Under a centrifuge's rotor, something must catch spray, broken glass and 30 ml of spilled sample, keep them off motor and mains parts, and let cooling air past the motor. Datum: shaft axis at bench level, millimetres. Six sleeves, 21.5 thick, lean out at 35° from radius 32.5 at z 140.5 and sweep to radius 97, lowest point z 52.5. The rotor's brim has radius 96 down to z 70.5. An 18 mm hub turns up to z 113 above a 45 mm motor, z 36 to 100, which sways on soft mounts. Four 12 mm posts end at z 88, at (±70, −94) and (±100, 64), with 7 mm bosses 2 above them; a 3.5 mm screw runs up through each post into its boss. A foam ring, 3 thick, radius 102.7 to 105.7, hangs from z 102.5. The base, z 9 to 11.5, has a drain slot 42.4 x 11.4 at (−96, 0). Ethanol and bleach are used for cleaning; 20,000 a year.

Polypropylene stands bleach and ethanol, and the mains parts outside call for its flame-retardant grade. It is injection moulded with 2 mm walls. The wet side follows what spins: a wall about 103 mm in radius, 6 mm from the sleeves, and an inner flank at the sleeves' own 35°. Between them a trough with its floor at z 44 runs round to a spout whose lip stands at z 48, so it holds an estimated 39 ml until the case is tipped. The spout passes through the base and ends 2 mm below it. A collar of 27 mm bore rises to z 113 round the hub and keeps liquid off the motor. Below it a 52 mm duct, 40 mm long, guides air along the motor and leaves 3.5 mm for sway, less than the hub's 4.5. The rim, at z 100.5, squeezes the foam from 3 to 2 mm. Four 2 mm ears carry small funnels that find posts and bosses.

The part in FreeCAD (millimetres):

```python
"""Bowl."""

import FreeCAD as App
import Part
from FreeCAD import Vector
from math import radians, sin, tan

WALL, DRAFT = 2.5, 1
LEAN = tan(radians(DRAFT))
BOTTOM_Z = 9
DECK_Z = 105
FRONT_POST, REAR_POST = (70, -94), (100, 64)  # case screws
POSTS = [(side * x, y) for x, y in (FRONT_POST, REAR_POST) for side in (-1, 1)]
POST_BORE, POST_WALL, SCREW_BOSS_D = 8, 2, 7
EAR_Z, BOWL_WALL = 88, 2
SEAL = 3
SEAL_SQUEEZE = 1
CASE_HOLE = 3.9
TILT = 35
SEAT_R = 32.5
SEAT_Z = 140.5
SEAT = App.Placement(Vector(SEAT_R, 0, SEAT_Z), App.Rotation(Vector(0, 1, 0), -TILT))
MOTOR_D = 45
MOTOR_Z = 100
BOWL_R, TROUGH_Z, BOWL_OFFSET = 103.5, 44, 16.5
BOWL_TOP_Z = DECK_Z - WALL - SEAL + SEAL_SQUEEZE
COLLAR_R, COLLAR_Z, PLATEAU_Z = 13.5, 113, 106  # the collar keeps spills off the motor
SWAY, DUCT_L = 3.5, 40  # the motor meets its air duct before anything that spins meets the bowl
SPOUT, SPOUT_L, SPOUT_W, SPOUT_WALL, SPOUT_Z = (-96, 0), 38, 7, 1.6, BOTTOM_Z - 2  # at the trough's outer side, and out through the base
WEIR_Z = 48  # the spout's lip: the trough holds a spill until the case is tipped to the left to pour it out
UP, DOWN = Vector(0, 0, 1), Vector(0, 0, -1)


def beside_sleeve(along, out):
    """(r, z) of a point so far down a sleeve's axis from its seat, and so far outside that axis."""
    point = SEAT.multVec(Vector(out, 0, -along))
    return point.x, point.z


def level_with(z, out):
    """(r, z) at this height on a line that runs beside a sleeve's axis."""
    r0, z0 = beside_sleeve(0, out)
    return r0 + (z0 - z) * tan(radians(TILT)), z


def tapered(d, height, draft=DRAFT):
    """Radii and height of a drafted post that is d across at its tip."""
    return d / 2 + height * tan(radians(draft)), d / 2, height


def rounded_profile(corners):
    """Face in the XZ plane through corners given as ((r, z), fillet radius)."""
    points = [Vector(r, 0, z) for (r, z), _ in corners]
    bends = []
    for i, point in enumerate(points):
        radius = corners[i][1]
        back = points[i - 1] - point
        ahead = points[(i + 1) % len(points)] - point
        half = back.getAngle(ahead) / 2
        back.normalize()
        ahead.normalize()
        inward = back + ahead
        inward.normalize()
        reach = radius / tan(half)
        bends.append((point + back * reach, point + inward * (radius / sin(half) - radius), point + ahead * reach))
    edges = []
    for i, (start, middle, end) in enumerate(bends):
        edges.append(Part.LineSegment(bends[i - 1][2], start).toShape())
        if corners[i][1]:
            edges.append(Part.Arc(start, middle, end).toShape())
    return Part.Face(Part.Wire(edges))


def slot(a, b, r):
    """Wire at distance r around the level line from a to b."""
    along = b - a
    along.normalize()
    side = UP.cross(along) * r
    along = along * r
    return Part.Wire([
        Part.LineSegment(a - side, b - side).toShape(),
        Part.Arc(b - side, b + along, b + side).toShape(),
        Part.LineSegment(b + side, a + side).toShape(),
        Part.Arc(a + side, a - along, a - side).toShape(),
    ])


def basin(inset=0):
    """The room that the bowl holds, or that room grown by inset into the bowl's wall."""
    rim = BOWL_R + inset
    ridge, foot = (level_with(z - inset, -BOWL_OFFSET - inset) for z in (PLATEAU_Z, TROUGH_Z))
    corner = (rim - (EAR_Z - TROUGH_Z) * LEAN, TROUGH_Z - inset)
    top = rim + (BOWL_TOP_Z - EAR_Z) * LEAN * (-0.6 if inset == BOWL_WALL else 0.6)  # above the ears the wall tapers
    profile = rounded_profile([
        ((0, PLATEAU_Z + 2 - inset), 0),
        (ridge, 6 - inset),
        (foot, 4 + inset),
        (corner, 12 + inset),
        ((rim, EAR_Z), 0),
        ((top, BOWL_TOP_Z), 0),
        ((BOWL_R - 10, BOWL_TOP_Z), 0),
        ((BOWL_R - 10, COLLAR_Z), 0),
        ((0, COLLAR_Z), 0),
    ])
    return profile.revolve(Vector(0, 0, 0), UP, 360)


def spout_outline(grow, z):
    x, y = SPOUT
    reach = (SPOUT_L - SPOUT_W) / 2
    return slot(Vector(x, y - reach, z), Vector(x, y + reach, z), SPOUT_W / 2 + grow)


def spout(grow, top):
    widening = (top - SPOUT_Z) * tan(radians(0.6))
    return Part.makeLoft([spout_outline(grow, SPOUT_Z), spout_outline(grow + widening, top)], True, True)


duct_r = MOTOR_D / 2 + SWAY
plateau = Vector(0, 0, PLATEAU_Z)
bowl = Part.makeCone(*tapered(2 * (duct_r + 1.7), DUCT_L, 0.5), plateau, DOWN)
bowl = bowl.cut(Part.makeCone(duct_r, duct_r + DUCT_L * LEAN / 2, DUCT_L, plateau, DOWN))
bowl = bowl.fuse(basin(BOWL_WALL))

ears = []
for x, y in POSTS:
    ear = Part.Face(slot(Vector(0.8 * x, 0.8 * y, EAR_Z), Vector(x, y, EAR_Z), 17 / 2)).extrude(Vector(0, 0, BOWL_WALL))
    ears.append(ear.cut(Part.makeCylinder(CASE_HOLE / 2 + 0.3, BOWL_WALL, Vector(x, y, EAR_Z))))
bowl = bowl.fuse(ears)

for z, way, d in ((EAR_Z, DOWN, POST_BORE + 2 * POST_WALL), (EAR_Z + BOWL_WALL, UP, SCREW_BOSS_D)):  # funnels find the base's posts and the housing's bosses
    bowl = bowl.fuse([Part.makeCone(*tapered(d + 4, 3), Vector(x, y, z), way) for x, y in POSTS])
    bowl = bowl.cut([Part.makeCone(d / 2 + 0.3, d / 2 + 1, 3, Vector(x, y, z), way) for x, y in POSTS])

bowl = bowl.fuse(spout(SPOUT_WALL, WEIR_Z + 2))
bowl = bowl.cut(basin())
lip_z = TROUGH_Z - 1
lip = Part.makeLoft([
    spout_outline(SPOUT_WALL + 0.3, lip_z),
    spout_outline(SPOUT_WALL + 0.3 - (WEIR_Z - lip_z) * LEAN, WEIR_Z),
], True, True)
bowl = bowl.fuse(lip)
bowl = bowl.fuse(Part.makeCone(*tapered(2 * (COLLAR_R + 1.6), COLLAR_Z - PLATEAU_Z), plateau, UP))
bowl = bowl.cut(Part.makeCone(*tapered(2 * COLLAR_R, COLLAR_Z - MOTOR_Z), Vector(0, 0, MOTOR_Z), UP))
bowl = bowl.cut(spout(0, WEIR_Z + 4))

result = bowl.removeSplitter()
Part.show(result)
```
